- Long inner shaft in a robot's forearm; it drives the tool's twist. It runs inside another shaft, a tube of Ø17 bore.
- Distances are behind the wrist's bend axis.
- Bevel gear: bore Ø15, made 0.02 under size and pressed on, 4 mm key, 17 to 27 mm.
- Two ball bearings 15 × 28 × 7, side by side, 28 to 42 mm. They must locate the shaft lengthwise.
- Shaft seal for Ø15: 45 to 52 mm.
- Plain bronze bush, bore 15.04: 712 to 727 mm.
- Drive wheel: blind bore Ø15 from 889 to its floor at 907 mm, 4 mm key. It slides on by hand, last of all, and an M6 screw through its middle holds it. Its hub runs in a ball bearing in the elbow casing, 914 to 924 mm, whose outer ring can slide lengthwise.
- Peak torque 14.3 N m, 3,340 rpm. The aluminium forearm grows when warm.

Everything on this shaft has a Ø15 bore, so plain ground h6 bar does the job without turning 890 mm of slender steel. It is hardened, which suits the seal and the bush. I saw it to length, mill two keyways, tap the rear end M6 and grind the chamfers and grooves.

Two circlips, one on each side of the bearing pair, locate it at the wrist, where the bevel gear needs its exact place. The rear end is free to move as the forearm warms up.

The weakest section is the rear keyway, where the M6 hole lies under it. Even the Ø11 circle inside the keyway, less the Ø6 hole, bears only about 60 MPa at peak torque.

From the middle of the bush to the middle of the front bearings is 684 mm. Taken as pinned at both ends, that span whirls at about 3,850 rpm, above the 3,340 in use.

The model, in FreeCAD:

```python
"""T shaft, along z. The wrist's bend axis is at z = 0, and what lies behind it has negative z."""

import FreeCAD as App
import Part
from FreeCAD import Vector

PITCH = {6: 1}
LEAD_IN = 0.5

FOREARM = 1025
CIRCLIPS = {15: (14.3, 1)}  # DIN 471: groove, thickness
KEY_HIGH = {4: 4}  # DIN 6885

T_SHAFT_X = 118
T_BEARINGS_X = (-42, -28)
T_SHAFT_CLIPS_X = (T_BEARINGS_X[0] - CIRCLIPS[15][1], T_BEARINGS_X[1])


def spun(points):
    """Revolves (radius, height) points about z."""
    corners = [Vector(r, 0, z) for r, z in points]
    face = Part.Face(Part.makePolygon([*corners, corners[0]]))
    return face.revolve(Vector(0, 0, 0), Vector(0, 0, 1), 360)


def keyway(d, w, z0, z1):
    """The cutter for a keyway in a shaft of diameter d, on the +x side."""
    x, r = (d - KEY_HIGH[w]) / 2, w / 2
    low, high = z0 + r, z1 - r
    outline = Part.Wire([
        Part.makeLine(Vector(x, r, low), Vector(x, r, high)),
        Part.Arc(Vector(x, r, high), Vector(x, 0, z1), Vector(x, -r, high)).toShape(),
        Part.makeLine(Vector(x, -r, high), Vector(x, -r, low)),
        Part.Arc(Vector(x, -r, low), Vector(x, 0, z0), Vector(x, r, low)).toShape(),
    ])
    return Part.Face(outline).extrude(Vector(d - x, 0, 0))


def tapped(z, d, thread):
    """The cutter for a tapped hole up from z. Threads are plain, at their major diameter."""
    depth = thread + 2 * PITCH[d]
    return spun([(0, z), (d / 2, z), (d / 2, z + thread), ((d - PITCH[d]) / 2, z + thread),
                 ((d - PITCH[d]) / 2, z + depth), (0, z + depth)])


z0, z1 = T_SHAFT_X - FOREARM, -17
r, groove = 15 / 2, CIRCLIPS[15][0] / 2

# (radius, z) along the outside, with a lead-in at each end
points = [(0, z0), (r - LEAD_IN, z0), (r, z0 + LEAD_IN)]
for x in T_SHAFT_CLIPS_X:
    a, b = x - 0.1, x + CIRCLIPS[15][1]
    points += [(r, a), (groove, a), (groove, b), (r, b)]
points += [(r, z1 - LEAD_IN), (r - LEAD_IN, z1), (0, z1)]

shaft = spun(points)
shaft = shaft.cut(keyway(15, 4, 122 - FOREARM, 136 - FOREARM))
shaft = shaft.cut(keyway(15, 4, -26.5, -18.5))
shaft = shaft.cut(tapped(z0, 6, 14))  # wheel screw

result = shaft
Part.show(result)
```
